Seven oil-filled thrusters on an underwater vehicle share the oil of one compensator. This part splits the compensator's single hose into seven.

- Pressure: 0.5 bar over the surrounding sea, down to 1000 m. Flow is a slow seep; all the thrusters together take up 30 ml.
- Hoses end in stainless M10 × 1 fittings with a 10 mm stem, a 13 mm hexagon and a bonded seal that needs a flat face. Each stands 22 mm proud.
- Four thruster hoses come from ahead and three from aft. The supply comes from port.
- It stands on a plastic deck with two M6 threads. From the part's centre they lie 25 mm to starboard and 17 mm ahead, and 25 mm to port and 17 mm aft.
- Room, fittings included: 230 mm across the vehicle, 150 mm along it.
- Salt water all round; ten a year.

With only 0.5 bar across its walls, the rail needs no metal. Acetal does not corrode beside stainless fittings and mills quickly, so I cut it from a 110 × 50 × 25 mm block.

An 8.5 mm gallery runs from end to end and is threaded M10 × 1 at both ends: one for the supply, the other plugged. Each long face has four M10 × 1 ports, joined to the gallery by 5 mm cross drillings. That makes eight ports for seven hoses. The spare is plugged, and both faces drill alike.

A pitch of 25 mm leaves 12 mm between the flats of neighbouring hexagons for a spanner. The faces stay flat for the bonded seals.

The two 6.6 mm mounting holes pass midway between ports, with 4.2 mm of wall to the threads.

CAD program (FreeCAD, mm):

```python
"""Oil rail. Shares one compensator's oil among the seven thrusters."""

import FreeCAD as App
import Part
from FreeCAD import Vector

X, Y, Z = Vector(1, 0, 0), Vector(0, 1, 0), Vector(0, 0, 1)
SIDES = (1, -1)  # port, starboard
CLEAR = {3: 3.4, 4: 4.5, 5: 5.5, 6: 6.6, 8: 9, 10: 11, 12: 13}
HOSE_PORT = 10
RAIL = (110, 50, 25)
RAIL_PORTS_X = (-37.5, -12.5, 12.5, 37.5)
RAIL_SCREWS = [(-25, -17), (25, 17)]


def holes(shape, points, out, d, depth):
    """Holes from the face at points, against out."""
    for p in points:
        shape = shape.cut(Part.makeCylinder(d / 2, depth, Vector(*p), out * -1))
    return shape


length, width, height = RAIL
rail = Part.makeBox(length, width, height, Vector(-length / 2, -width / 2, 0))
rail = holes(rail, [(length / 2, 0, height / 2)], X, 8.5, length)
rail = holes(rail, [(x, width / 2, height / 2) for x in RAIL_PORTS_X], Y, 5, width)
for s in SIDES:
    rail = holes(rail, [(s * length / 2, 0, height / 2)], X * s, HOSE_PORT, 13)
    rail = holes(rail, [(x, s * width / 2, height / 2) for x in RAIL_PORTS_X], Y * s, HOSE_PORT, 13)
rail = holes(rail, [(*p, height) for p in RAIL_SCREWS], Z, CLEAR[6], height)

result = rail
Part.show(result)
```
